The top of a cleanroom robot's first arm has twelve 11 mm tool holes on a 132 mm circle about the shoulder axis. They must be covered in service and uncovered when the joint is taken apart. The arm's top is flat and 160 mm wide, ends 81 mm behind the axis, and has M4 threads at ±73 mm along the arm and ±64 mm across it. A cable bracket passes at least 40 mm above. The second arm, when it folds back, passes over the cover's two corners on the elbow side, with its underside only 11 mm above the first arm's top. The cover carries no load but a leaning hand and must be easy to wipe. We build 1,500 robots a year with one each.

The holes reach 71.5 mm from the axis, so the cover has to span at least 143 mm each way. I make it 162 × 148 mm, flush with the arm's end and with 6 mm of arm left free on each side.

ABS is light, white right through and needs no paint; at this volume it is injection moulded. The plate is 3.5 mm thick. A flat moulding of this size would show every bit of warp, so the middle rises in a shallow dome, 128 mm across and 4.5 mm high, hollow beneath so that the wall stays even. Above a 1.2 mm upright land the edge slopes in, and the corners have a 10 mm radius, so a cloth slides over them.

Four pan-head M4 screws hold it. Their heads are 3.1 mm high and so stand 6.6 mm above the arm, which leaves 4.4 mm under the folded second arm. Their holes are formed by the mould, with 1° of draft, so nothing is left to drill.

CAD program (CadQuery, mm):

```python
"""Shoulder cover."""

import math
import cadquery as cq

CLEAR = {3: 3.4, 4: 4.5, 5: 5.5, 6: 6.6, 8: 9.0, 10: 11.0}


def both_sides(*spots):
    return [(x, side * y) for x, y in spots for side in (-1, 1)]


def corners(x, y, about=0):
    return both_sides((about - x, y), (about + x, y))


SHOULDER_COVER, SHOULDER_LAND, SHOULDER_SCREWS, DOME = (162, 148, 3.5), 1.2, corners(73, 64), (128, 4.5)


def slope(degrees):
    return math.tan(math.radians(degrees))


def turned(*profile):
    """A body of revolution about z through (radius, height) corners."""
    return cq.Workplane("XZ").polyline(profile).close().revolve(360, (0, 0, 0), (0, 1, 0))


def moulded_hole(size, depth):
    """A cored clearance hole from z = 0 up, narrowing with its draft."""
    return turned((0, 0), (CLEAR[size] / 2 + depth * slope(1), 0), (CLEAR[size] / 2, depth), (0, depth))


def dome(base):
    across, rise = DOME
    radius = ((across / 2) ** 2 + rise**2) / (2 * rise)
    half = math.asin(across / 2 / radius) / 2
    middle = (radius * math.sin(half), base + rise - radius * (1 - math.cos(half)))
    return (
        cq.Workplane("XZ")
        .moveTo(0, base)
        .lineTo(across / 2, base)
        .threePointArc(middle, (0, base + rise))
        .close()
        .revolve(360, (0, 0, 0), (0, 1, 0))
    )


def shoulder_cover_body():
    length, width, thick = SHOULDER_COVER
    outline = cq.Sketch().rect(length, width).vertices().fillet(10)
    land = cq.Workplane("XY").placeSketch(outline).extrude(SHOULDER_LAND)
    bevel = (
        cq.Workplane("XY", origin=(0, 0, SHOULDER_LAND))
        .placeSketch(outline)
        .extrude(thick - SHOULDER_LAND, taper=35)
    )
    return land.union(bevel).union(dome(thick))


screw_holes = (
    cq.Workplane("XY")
    .pushPoints(SHOULDER_SCREWS)
    .eachpoint(moulded_hole(4, SHOULDER_COVER[2]).val())
)

result = shoulder_cover_body().cut(dome(0)).cut(screw_holes)
```
